A hinged hand plate is carried by two cheeks on the front of a box, and this is the cheek that must adapt to the plate's finished width. Taking the pivot axis and the cheek's outer face as datum, the box's front face is 53 mm behind; it offers M5 threads 12 mm inward, 19 mm above and below the axis, and a 4 mm dowel 16 mm inward at axis height. A flanged ball bearing, 16 mm outside with an 18 mm flange, goes in from the inner side and carries 123 N from the drive, or up to 270 N under a strong wrist's 15 N m, while a disc turns 2 mm outside the cheek. When the hand plate stands upright, its padded face is 25 mm behind the axis and begins about 30 mm above it; the cheek must stop it there, taking half of a strong wrist's 15 N m. The yearly need is 600.

Bearing, mounting and stop all go into one piece of 3.04 mm steel, laser-cut and folded once. The plate is 52 mm high, and its 21 mm flange turns inward against the box.

The dowel fixes only the height: its hole is a slot, 4.2 mm high and 1.1 mm longer across the box. With 6.6 mm holes for the M5 screws, the cheek can move sideways to where the hand plate puts it before it is tightened. The bearing seat is 16.1 mm, which leaves room for bonding compound, so the bearing can line up too.

The stop is a tab 4.5 mm wide that rises to 33 mm, 7 mm above the cheek's edge. It takes about 240 N, 6 mm or less above its root: 1440 N mm / 10.3 mm3 = 140 N/mm2, inside S235's 235. Its front stands 22 mm behind the axis, where it meets the hand plate's bare metal. At 25 mm it would meet the pad's 3 mm of foam on only about 5 mm2 and crush it, and the plate would go on about 5 degrees; the metal bears the 240 N / 5 mm2 = 48 N/mm2. The pad's designer is asked for a notch in the foam at the tab, 6 mm wide and up to 35 mm above the axis. The other cheek's designer is asked for a tab with its front at 22 mm too, and the foam there needs the same notch: otherwise this tab takes all 15 N m, and its root 280 N/mm2, too much for S235. Two 16 mm openings lie behind the pivot.

The part in build123d (millimetres):

```python
"""Far cheek. Its dowel slot and wide holes let it stand where the paddle's width puts it."""

import math
from build123d import *

CHEEK_T = 3.04
LEAD_IN = 0.4  # chamfer at the mouths of seats
M5_CLEAR = 5.5
M5_WIDE = 6.6
BOX_L = 250
BOX_W = 128
PIVOT_X = 303
CHEEK_H = 52
CHEEK_FLANGE, CHEEK_FLANGE_R = 21, 6  # wide enough for the brake's die and the dowel
CHEEK_HOLE, CHEEK_HOLE_X, CHEEK_HOLE_Z = 16, 29.5, 13  # from the pivot
CHEEK_SCREW_Y, CHEEK_SCREW_Z = 52, 19  # from the box's middle, and from the pivot
DOWEL_Y = 48
DOWEL_SLOT = 4.2
STOP_X, STOP_W, STOP_TOP, STOP_R = 22, 4.5, 33, 1  # behind the pivot; through a notch in the hand pad, the bare plate meets it when the paddle stands upright
BEARING_SEAT = 16.1  # room for the compound, in which the two bearings come into line


def sin(degrees):
    return math.sin(math.radians(degrees))


def cos(degrees):
    return math.cos(math.radians(degrees))


class Fold:
    """The middle line of a bent sheet. A step is a straight length, or (angle to the left, inside radius)."""

    def __init__(self, start, heading, t, steps):
        self.t, self.steps = t, steps
        self.stations = [(Vector(*start), heading)]
        for step in steps:
            self.stations.append(self.advance(*self.stations[-1], step))

    def advance(self, at, heading, step, share=1):
        if not isinstance(step, tuple):
            return at + Vector(cos(heading), sin(heading)) * step * share, heading
        angle, radius = step[0] * share, step[1] + self.t / 2
        chord, way = 2 * radius * sin(abs(angle) / 2), heading + angle / 2
        return at + Vector(cos(way), sin(way)) * chord, heading + angle

    def edges(self, left):
        """The line that runs so far to the left of the middle."""
        def beside(at, heading):
            return at + Vector(-sin(heading), cos(heading)) * left

        with BuildLine() as line:
            for station, step in zip(self.stations, self.steps):
                a, b, c = (beside(*self.advance(*station, step, share)) for share in (0, 0.5, 1))
                if isinstance(step, tuple):
                    ThreePointArc(a, b, c)
                else:
                    Line(a, c)
        return line.wire()

    def section(self, skin=0):
        """The sheet, seen along its bends, or only a skin of its left face."""
        sides = self.t / 2, self.t / 2 - (skin or self.t)
        left, right = (self.edges(side) for side in sides)
        with BuildSketch() as section:
            with BuildLine():
                add([left, right])
                for at, heading in (self.stations[0], self.stations[-1]):
                    Line(*[at + Vector(-sin(heading), cos(heading)) * side for side in sides])
            make_face()
        return section.sketch


CHEEK_REACH = PIVOT_X - BOX_L
CHEEK = Fold((CHEEK_H / 2, CHEEK_T / 2), 180, CHEEK_T,
             [CHEEK_H / 2 + CHEEK_REACH - 2 * CHEEK_T, (-90, CHEEK_T), CHEEK_FLANGE - 2 * CHEEK_T])
SIDES = (-1, 1)  # below, above the pivot
FLANGE_SCREWS = [(BOX_W / 2 - CHEEK_SCREW_Y, s * CHEEK_SCREW_Z) for s in SIDES]  # from the cheek's outer face and the pivot
FLANGE_DOWEL = (BOX_W / 2 - DOWEL_Y, 0)


def cheek_blank():
    """The near one's shape. The origin lies on the pivot, in the outer face."""
    with BuildPart() as cheek:
        extrude(CHEEK.section(), amount=STOP_TOP, both=True)
        with BuildSketch(Plane.XZ):
            Circle(CHEEK_H / 2)
            Rectangle(CHEEK_REACH, CHEEK_H, align=(Align.MAX, Align.CENTER))
            with Locations((-STOP_X, 0)):  # the tab that stops the paddle upright
                RectangleRounded(STOP_W, STOP_TOP, STOP_R, align=(Align.MAX, Align.MIN))
            with Locations(*[(-CHEEK_HOLE_X, s * CHEEK_HOLE_Z) for s in SIDES]):
                Circle(CHEEK_HOLE / 2, mode=Mode.SUBTRACT)
        extrude(amount=-CHEEK_FLANGE, mode=Mode.INTERSECT)
        fillet(cheek.edges().filter_by(Axis.X).group_by(Axis.Y)[-1], CHEEK_FLANGE_R)
        with Locations(Location((0, CHEEK_T, 0), (-90, 0, 0))):
            CounterSinkHole(BEARING_SEAT / 2, BEARING_SEAT / 2 + LEAD_IN, CHEEK_T, 90)
    return cheek.part


blank = cheek_blank()
with BuildPart() as cheek:
    add(blank)
    with BuildSketch(Plane.YZ.offset(-CHEEK_REACH)):
        with Locations(*FLANGE_SCREWS):
            Circle(M5_WIDE / 2)
        with Locations(FLANGE_DOWEL):
            SlotCenterToCenter(M5_WIDE - M5_CLEAR, DOWEL_SLOT)
    extrude(amount=CHEEK_T, mode=Mode.SUBTRACT)
    mirror(about=Plane.XZ, mode=Mode.REPLACE)

result = cheek.part
```
